Eight bushes a year are needed for the pivot of a rocket engine that swings ±6° at up to 5°/s. Each sits in a steel cross, in a 48 mm bore that opens on a face 53 mm from the cross's centre. A second 48 mm bore crosses the first at that centre. The steel journal is 39.96 mm in diameter. It comes from a fork lug whose face is 55 mm from the centre, and reaches in to 27 mm, with a 1 mm chamfer at its end. Two journals share 250 kN of thrust, square to their axis. The bush must also keep cross and lug from rubbing. It works in vacuum, where grease is unwelcome.

Half of 250 kN on a 40 mm journal needs all the length there is. The crossing bore leaves 29 mm of seat, from 24 to 53 mm off the centre; the body uses 26 of it. With its flange the bush touches the journal over 26.4 mm, so the pressure is 125,000 / (40 × 26.4) = 118 MPa. That is high for phosphor bronze. At 1.7 mm/s of sliding I accept it, but the journal, only blackened so far, still needs a dry film and a wear test.

The outside is 48.05 mm, a 0.05 press fit, with a chamfer to start it. The bore is 40.04, which gives 0.08 mm of play before pressing. A flange 60 mm across and 1.9 thick fills the 2 mm gap to the lug. Outside and bore are turned in one chucking, so they run true to each other.

The part in build123d (millimetres):

```python
"""Gimbal bush. z = 0 is the cross's face, 53 from its centre; +z points outward, to the lug."""

import math
from build123d import *

TRUNNION_D = 40
BUSH_D = 48
BUSH_L = 28
UP = Vector(0, 0, 1)


def outward(a):
    return Vector(math.sin(math.radians(a)), -math.cos(math.radians(a)), 0)


def polar(r, a, z=0):
    return outward(a) * r + UP * z


def at_bearing(r, a, z=0):
    """A point in the frame of a piece that is centred on its own +x."""
    return polar(r, a + 90, z)


def meridian(a=0):
    return Plane((0, 0, 0), x_dir=at_bearing(1, a), z_dir=at_bearing(1, a - 90))


def outline(points, plane=Plane.XY):
    """A third number is the radius of that corner."""
    with BuildSketch(plane) as sketch:
        Polygon(*(point[:2] for point in points), align=None)
        for x, y, radius in (point for point in points if len(point) > 2):
            fillet(sketch.vertices().sort_by_distance((x, y))[0], radius)
    return sketch.sketch


def hoop(profile, angle=360):
    """Adds a profile (r, z) turned about z, centred on +x."""
    revolve(outline(profile, meridian(-angle / 2)), Axis.Z, angle)


BUSH_OUT = [(BUSH_D / 2 - 0.5, 2 - BUSH_L), (BUSH_D / 2 + 0.025, 3 - BUSH_L), (BUSH_D / 2 + 0.025, 0), (30, 0), (30, 1.9)]
BUSH_IN = [(TRUNNION_D / 2 + 0.5, 1.9), (TRUNNION_D / 2 + 0.02, 1.4), (TRUNNION_D / 2 + 0.02, 2 - BUSH_L)]
profile = BUSH_OUT + BUSH_IN

with BuildPart() as part:
    hoop(profile)

result = part.part
```
